A phone's lower edge stands in this cap on top of a desk holder, and a sprung jaw presses the phone forward. Datum: the holder's axis on the shell's flat top; x right, y rear, z up, mm.

- Shell: flat to radius 31, with sockets 4.8 across and 2 deep at (±16, −14) and (±16, 18), drilled for 2.2 screws from below.
- Jaw: slider top at z0.75, running 0.1 above the shell's track. Neck 21 wide, y−0.8 to 6.2. Head 38 wide, y−1 to 6.2 with its rubber pad, from z3.5 up. Travel 8 rearward; the cap stops it at both ends, with 12 N on the front stop. The cap is lowered over it.
- Two rubber pads, 1.5 thick, x11.4 to 23 each side, faces at y−7. They go down through the cap's floor, and their feet are caught between it and the shell, back to y−4.8.
- Phones 7 to 12 thick, any width, 0.5 kg; pushed down with up to 60 N.
- A fingertip must reach behind the jaw.
- 60,000 yearly.

The floor of the phone's slot has to fit between the jaw's slider and its head. It runs from z0.9 to z2.9, a normal 2 mm wall for moulded ABS. Under a hard push its middle sinks 0.25 mm at most before the slider and the shell's track carry it.

A window in this floor, 21.5 mm wide and 15 mm long, leaves the 7 mm neck its 8 mm of travel, so its ends are the stops. The front 7.5 mm is widened to 38.6 mm, and the head passes there when the cap is lowered.

The outside is part of a sphere of 39.6 mm radius. The slot cuts right across it, so any phone width fits. Pockets in the two front shoulders take the pads and leave them 0.3 mm proud. The rear wall leans back by 22 degrees for the fingertip. Four bosses reach into the shell's sockets, which place the cap and hide the screws.

The part in build123d (millimetres):

```python
"""Cap. Heights are measured from the desk here: the shell's flat top, z0 in the brief, is at 76.5."""

import functools
import math
from build123d import *

WALL = 2.0  # usual moulded wall
DRAFT = 0.7  # degrees, on ribs and bosses
SMALL_PILOT = 1.75
SMALL_BOSS = 4.6
SHELL_TOP = 76.5
DOME_R, DOME_Z = 39.6, 51.2
DECK, SLOT_FRONT, SLOT_DRAFT, GAP_W, GAP_ROUND, CAP_ROUND = 79.4, -7.3, 1.0, 19.7, 0.8, 0.6
SLOT_BACK, SLOT_LEAN = 14.8, 22  # the slot's rear wall leans back to make room for a fingertip
CAP_SCREWS, CAP_PILOT = [(x, y) for x in (-16, 16) for y in (-14, 18)], 2.0  # their bosses reach this deep into sockets in the shell
PHONE_MIN, PHONE_MAX = 6.0, 14.0  # between the pads, shut and open
JAW_TRAVEL = PHONE_MAX - PHONE_MIN
PAD_T, PAD_PROUD = 1.5, 0.3
SHOULDER_PAD_X = (11.4, 23.0)
SHOULDER_FACE = SLOT_FRONT + PAD_PROUD
JAW_FACE = SHOULDER_FACE + PHONE_MIN
JAW_W = 38.0
JAW_FRONT = JAW_FACE + 0.2
JAW_BACK = JAW_FACE + 7.2
SLIDER_W = 21.0
SPRING_TAKE_UP = 0.5


def cos(degrees):
    return math.cos(math.radians(degrees))


def tan(degrees):
    return math.tan(math.radians(degrees))


def turned(points):
    """A solid of revolution about z from (radius, height) corners."""
    with BuildPart() as body:
        with BuildSketch(Plane.YZ):
            with BuildLine():
                Polyline(*points, close=True)
            make_face()
        revolve(axis=Axis.Z)
    return body.part


def boss(at, d, root, tip, draft=DRAFT):
    """A round boss or core pin, d across at its tip and drafted from there to its root."""
    wide = d / 2 + abs(tip - root) * tan(draft)
    return Pos(*at) * turned([(0, root), (wide, root), (d / 2, tip), (0, tip)])


def slot_rear(z):
    return SLOT_BACK + (z - DECK) * tan(SLOT_LEAN)


@functools.cache
def dome(inset=0.0, low=SHELL_TOP):
    """The cap as one solid: a spherical dome with the phone's slot across it and a gap in front."""
    deck, top, r = DECK - inset, DOME_Z + DOME_R + 1, DOME_R - inset
    front, back, half, lean = SLOT_FRONT - inset - 0.9 * bool(inset), inset / cos(SLOT_LEAN), GAP_W / 2 + inset, (top - deck) * tan(SLOT_DRAFT)
    with BuildPart() as body:
        with Locations(Location((0, 0, DOME_Z), (90, 0, 0)) * Rot(0, 90, -90)):
            Sphere(r)
        split(bisect_by=Plane.XY.offset(low))
        with BuildSketch(Plane.YZ):
            Polygon((front, deck), (slot_rear(deck) + back, deck), (slot_rear(top) + back, top), (front - lean, top), align=None)
        extrude(amount=DOME_R, both=True, mode=Mode.SUBTRACT)
        with BuildSketch(Plane.XZ):
            Polygon((-half, deck), (half, deck), (half + lean, top), (-half - lean, top), align=None)
        extrude(amount=DOME_R, mode=Mode.SUBTRACT)
        if not inset:
            fillet([e for e in body.edges() if e.center().Z > DECK + 1], CAP_ROUND)
            fillet([e for e in body.edges() if abs(e.center().Z - DECK) < 0.01 and abs(abs(e.center().X) - half) < 0.01], GAP_ROUND)
    return body.part


def pocket_back(z):
    """The wall that a shoulder pad is stuck on."""
    return SHOULDER_FACE - PAD_T - (z - DECK) * tan(SLOT_DRAFT)


def cap_openings():
    """The pockets of the shoulder pads, and the window whose ends stop the jaw; the jaw's head passes its wide part."""
    under, top = DECK - WALL, DOME_Z + DOME_R
    with BuildPart() as openings:
        with BuildSketch(Plane.XY.offset(under)):
            for width, length in ((SLIDER_W + 0.5, JAW_TRAVEL), (JAW_W + 0.6, SPRING_TAKE_UP)):
                with Locations((0, JAW_FRONT)):
                    Rectangle(width, JAW_BACK - JAW_FRONT + length, align=(Align.CENTER, Align.MIN))
        extrude(amount=WALL + 0.1)
        for side in (-1, 1):
            for z in (under, top):
                back, front = pocket_back(z), SHOULDER_FACE + PAD_PROUD
                with BuildSketch(Plane.XY.offset(z)):
                    with Locations((side * sum(SHOULDER_PAD_X) / 2, (back + front) / 2)):
                        Rectangle(SHOULDER_PAD_X[1] - SHOULDER_PAD_X[0] + 0.2 + 2 * (z - under) * tan(DRAFT), front - back)
            loft(ruled=True)
    return openings.part


@functools.cache
def make_cap():
    foot = SHELL_TOP - CAP_PILOT
    with BuildPart() as cap:
        add(dome())
        add(dome(WALL, SHELL_TOP - 1), mode=Mode.SUBTRACT)
        add([boss(at, SMALL_BOSS, DECK + 8, foot) & dome(WALL / 2, foot) for at in CAP_SCREWS])
        add(cap_openings(), mode=Mode.SUBTRACT)
        add([boss(at, SMALL_PILOT - 0.1, foot, DOME_Z + math.sqrt((DOME_R - WALL) ** 2 - math.hypot(*at) ** 2)) for at in CAP_SCREWS], mode=Mode.SUBTRACT)
    return cap.part


result = make_cap()
```
